- Closes the upper end of a small air cylinder and guides its rod.
- Datum: underside of the 17 x 1 circlip that holds it in; depths are measured downward.
- Cylinder: 17 mm mouth to a depth of 0.3 mm, then a 15° cone (per side) to a 16.5 H8 seat at 1.23 mm.
- Rod: stainless, 5.96 mm, sliding 5.9 mm, up to four cycles a second.
- Seals: O-ring 13.5 x 1.5 outside, O-ring 5.8 x 1.5 on the rod.
- Air hole: 1.5 mm, in the cylinder wall at a depth of 5.1 mm, never to be covered.
- Stop: the rod's 12 mm collar must be halted with its top at a depth of 9.11 mm.
- Load: about 150 N outward from 8 bar, and up to 161 N from the piston at the stop.
- Greased once for life; 4,000 a year.

Brass C360 turns quickly and is a good plain bearing for a stainless rod, so guide and bearing are one piece. Bore, seat and both seal grooves are cut in one chucking, which keeps the rod in line with the cylinder.

The flange is 4.2 mm high and ends just above the air hole. Below it only a hub of 11 mm diameter goes on, leaving a free ring for the air. The hub reaches 9.11 mm down, stops the collar and lengthens the bearing for the rod, which runs with 0.04 mm of play.

The 16.9 mm rim sits on the cylinder's cone, and the circlip keeps it there, so the guide needs no shoulder in the bore.

The rod seal's groove is 8.6 mm in diameter and straddles flange and hub, where 1.2 mm of hub wall is left round it. The outer groove is 14 mm in diameter. The bore's ends are chamfered by 0.3 mm.

The model, in CadQuery:

```python
"""Rod guide. Z = 0 is the flange's underside, 4.2 mm below the circlip's, and Z points toward the circlip.

FLOOR_Z, MOUTH_Z, RING_Z, ROD_Z and GUIDE_Z are heights above the base of the cylinder's body.
The rod swings two gripper jaws, whose angles and arms set its stroke.
"""

from math import cos, radians, sin, tan
import cadquery as cq

LEAD_IN = 0.3
EDGE_BREAK = 0.2
FLOOR_Z = 11
SEAT_D = 16.5
MOUTH_D, MOUTH_Z = 17, 40.2
SEAL_CONE = 15  # degrees, wherever a seal is led in
RING_Z = 40.5
OPEN_ANGLE = 20  # outward from parallel: the open jaws include 40 degrees
OVERTRAVEL = 4.5  # inward from parallel, so that the work stops the jaws before the piston does
ARM_L = 9
SLOT_ANGLE = 50
LEVER = ARM_L / cos(radians(SLOT_ANGLE))  # 14 mm: 1.3 N m opening and 1.1 N m closing at 6 bar, after friction
PARALLEL_STROKE = LEVER * sin(radians(OVERTRAVEL))
STROKE = PARALLEL_STROKE + LEVER * sin(radians(OPEN_ANGLE))  # 5.9 mm
PISTON_L = 13
ROD_Z = FLOOR_Z + PISTON_L
ROD_D = 6
COLLAR_T = 1.5
GUIDE_H, GUIDE_PLAY, GUIDE_RIM_D, GUIDE_HUB_D = 4.2, 0.04, 16.9, 11
GUIDE_GROOVE_D, GUIDE_GROOVE_Z, ROD_GROOVE_D, GUIDE_GROOVE_W = 14, 0.6, 8.6, 2
GUIDE_Z = RING_Z - GUIDE_H
GUIDE_HUB_L = GUIDE_Z - ROD_Z - COLLAR_T - STROKE  # the hub ends the opening stroke


def cone_length(wide, narrow):
    """Length of a seal's lead-in between two diameters."""
    return (wide - narrow) / 2 / tan(radians(SEAL_CONE))


def half_section(*corners):
    """A turned shape's section from its (diameter, z) corners, to be revolved about Z."""
    return cq.Workplane("XZ").polyline([(d / 2, z) for d, z in corners]).close()


GUIDE_D = SEAT_D - GUIDE_PLAY
GUIDE_RIM_Z = MOUTH_Z - cone_length(MOUTH_D, GUIDE_RIM_D) - GUIDE_Z
GUIDE_CONE_Z = GUIDE_RIM_Z - cone_length(GUIDE_RIM_D, GUIDE_D)
ROD_GROOVE_Z = -GUIDE_GROOVE_W / 2

foot, outer_top, inner_top = -GUIDE_HUB_L, GUIDE_GROOVE_Z + GUIDE_GROOVE_W, ROD_GROOVE_Z + GUIDE_GROOVE_W
guide = half_section(
    (ROD_D + 2 * LEAD_IN, foot), (GUIDE_HUB_D - 2 * LEAD_IN, foot), (GUIDE_HUB_D, foot + LEAD_IN), (GUIDE_HUB_D, 0),
    (GUIDE_D - EDGE_BREAK, 0), (GUIDE_D, LEAD_IN),
    (GUIDE_D, GUIDE_GROOVE_Z), (GUIDE_GROOVE_D, GUIDE_GROOVE_Z), (GUIDE_GROOVE_D, outer_top), (GUIDE_D, outer_top),
    (GUIDE_D, GUIDE_CONE_Z), (GUIDE_RIM_D, GUIDE_RIM_Z), (GUIDE_RIM_D, GUIDE_H),
    (ROD_D + 2 * LEAD_IN, GUIDE_H), (ROD_D, GUIDE_H - LEAD_IN),
    (ROD_D, inner_top), (ROD_GROOVE_D, inner_top), (ROD_GROOVE_D, ROD_GROOVE_Z), (ROD_D, ROD_GROOVE_Z),
    (ROD_D, foot + LEAD_IN),
).revolve(360, (0, 0, 0), (0, 1, 0))

result = guide
```
